- A raised band round a cage pillar, so that a strap or a clamped accessory cannot slide down past it.
- The pillar is 40 × 40 mm steel tube with 4 mm corner radii and a 1.5 mm wall, raked 4 degrees. The band sits 555 mm up the pillar from its bolt.
- It goes on from the pillar's open top, before the roof is fitted.
- Carries light accessories only; the cage has no rated load.
- Hands pass here, and the machine stands out in light rain.
- 40 a year.

Square tube of 45 × 45 × 2 mm has a 41 mm bore, which slips over the 40 mm pillar with 1 mm of play. A short ring of it makes the band with one saw cut at each end. Nothing has to be bent or machined.

The 2 mm wall, with its share of the play, stands 2 to 3 mm proud. That is enough of a ledge for a strap's edge and little for a sleeve to catch on. The ring is only 14 mm long, and with 1 mm of play it can tip by nearly 4 degrees. So it is clamped against the pillar's rear face and set with a square before it is welded.

S235 welds readily to the thin pillar. The collar is powder coated with the finished frame. Hands pass the sawn edges, and powder covers a sharp edge poorly. So the outer edges are rounded to 0.5 mm with a file before the ring goes on, which leaves 1.5 mm of the wall flat for the strap. The inner edges are only deburred, as sealant covers them. Nor does powder reach well into the gap of up to 1 mm, and nearly 2 mm at the front corners, between ring and pillar, where rain would stand and rust the thin wall. So after coating, the gap is filled with neutral silicone sealant, which doesn't attack steel. It goes all round, above and below, and is drawn over the ring's inner edges.

CAD program (CadQuery, mm):

```python
"""Pillar collar.

z runs up along the pillar. The origin is the middle of the band, 555 mm up from the pillar's bolt and
0.5 mm ahead of the pillar's axis, as the band lies against the pillar's rear face. The gap round the
pillar is sealed after coating.
"""

import cadquery as cq

# Stock tube
w, h, wall, r = 45, 45, 2, 4
# A sawn length of stock along z
start, end = -7, 7
COLLAR_EDGE_R = 0.5  # of the outer sawn edges, for hands and for the powder

bore = (
    cq.Workplane("XY", origin=(0, 0, start))
    .rect(w - 2 * wall, h - 2 * wall)
    .extrude(end - start)
    .edges("|Z")
    .fillet(r - wall)
)

result = (
    cq.Workplane("XY", origin=(0, 0, start))
    .rect(w, h)
    .extrude(end - start)
    .edges("|Z")
    .fillet(r)
    .faces("<Z or >Z")
    .edges()
    .fillet(COLLAR_EDGE_R)
    .cut(bore)
)
```
